A folding stay holds up the lid of a parts washer, and this post carries the stay's lower pivot, a 5 mm pin, inside the tub. From the pin's axis the rear wall, 1.21 mm steel, is 56 mm away and flat from 16 mm above, near the rim, to 215 mm below, near the floor, except for a bead 26 mm wide that stands 6 mm out at 101 mm below; the stay's crank swings along the post's right side, and with the lid shut a spring 22 mm across lies through the post's plane and ends 109 mm below the pin, 31 mm from the wall. With the lid up the stay presses almost straight down with at most 53 N x 21 mm / 16.6 mm = 67 N, cleaner splashes everything, and we need 10,000 a year.

The load is small but hangs off a thin wall: 67 N x 56 mm = 3.8 N m. A short bracket would press its lower end into the open wall and flex it. The post runs 223 mm down the wall instead, so it pulls near the rim and pushes near the floor, where the tub is stiff. Its two feet have their centres 130 mm apart, which makes the couple about 29 N.

A notch 36 mm long and 10 mm deep separates the feet and bridges the wall's bead, with 5 mm to spare at each side and 4 mm over it.

The web is 64 mm deep at the pin, 34 mm at 60 mm below it and 15 mm at the bottom. That taper leaves room for the spring when the lid is shut.

It is stamped from 1.9 mm DC01 in a progressive die. The 24 mm feet, which are spot welded, turn left, away from the crank. The 5.3 mm pin hole is masked when the tub is powder coated.

The part in CadQuery (millimetres):

```python
"""Stay post. About the pivot, x upward. It leads the stay's thrust to the tub's rim and floor, and bridges the wall's bead."""

import cadquery as cq

THICK = 1.9
BEND_R = 2
CORNER_R = 3
FLOOR_Z = 618
BEAD_Z = 139
STAY_Z = 858
POST_REACH, POST_UP, POST_DOWN, POST_NOSE, POST_END = 56, 15, 208, 14, 15
POST_WAIST, POST_NOTCH = (60, 34), (36, 10)
LUG_FOOT = 24
EYE_R = 8
PIN_HOLE = 5.3

POST_BEAD = FLOOR_Z + BEAD_Z - STAY_Z
POST_EDGE = [(-POST_DOWN, POST_REACH - POST_END), (-POST_WAIST[0], POST_REACH - POST_WAIST[1]),
             (-POST_NOSE, -EYE_R), (POST_UP, -EYE_R), (POST_UP, POST_REACH), (-POST_DOWN, POST_REACH)]

# Bent sheet: the web lies on z = 0, the flange stands at the far side
sheet = (
    cq.Workplane("YZ", origin=(-POST_DOWN, 0, 0))
    .moveTo(-EYE_R, 0)
    .lineTo(POST_REACH - THICK - BEND_R, 0)
    .tangentArcPoint((BEND_R + THICK, BEND_R + THICK))
    .lineTo(POST_REACH, LUG_FOOT)
    .lineTo(POST_REACH - THICK, LUG_FOOT)
    .lineTo(POST_REACH - THICK, THICK + BEND_R)
    .tangentArcPoint((-BEND_R, -BEND_R))
    .lineTo(-EYE_R, THICK)
    .close()
    .extrude(POST_DOWN + POST_UP)
)

# Outline, rounded at the waist and around the eye
outline = (
    cq.Workplane("XY")
    .polyline(POST_EDGE)
    .close()
    .extrude(LUG_FOOT)
    .edges("|Z")
    .filter(lambda e: e.Center().y < POST_REACH / 2)
    .fillet(EYE_R)
)

# Notch over the wall's bead
notch = (
    cq.Workplane("XY", origin=(POST_BEAD, POST_REACH, 0))
    .box(POST_NOTCH[0], 2 * POST_NOTCH[1], LUG_FOOT, centered=(True, True, False))
    .edges("|Z")
    .fillet(CORNER_R)
)

post = sheet.intersect(outline).cut(notch)
post = post.edges("|Y").edges(">Z").fillet(CORNER_R)
post = post.cut(cq.Workplane("XY").circle(PIN_HOLE / 2).extrude(2 * THICK, both=True))

result = post
```
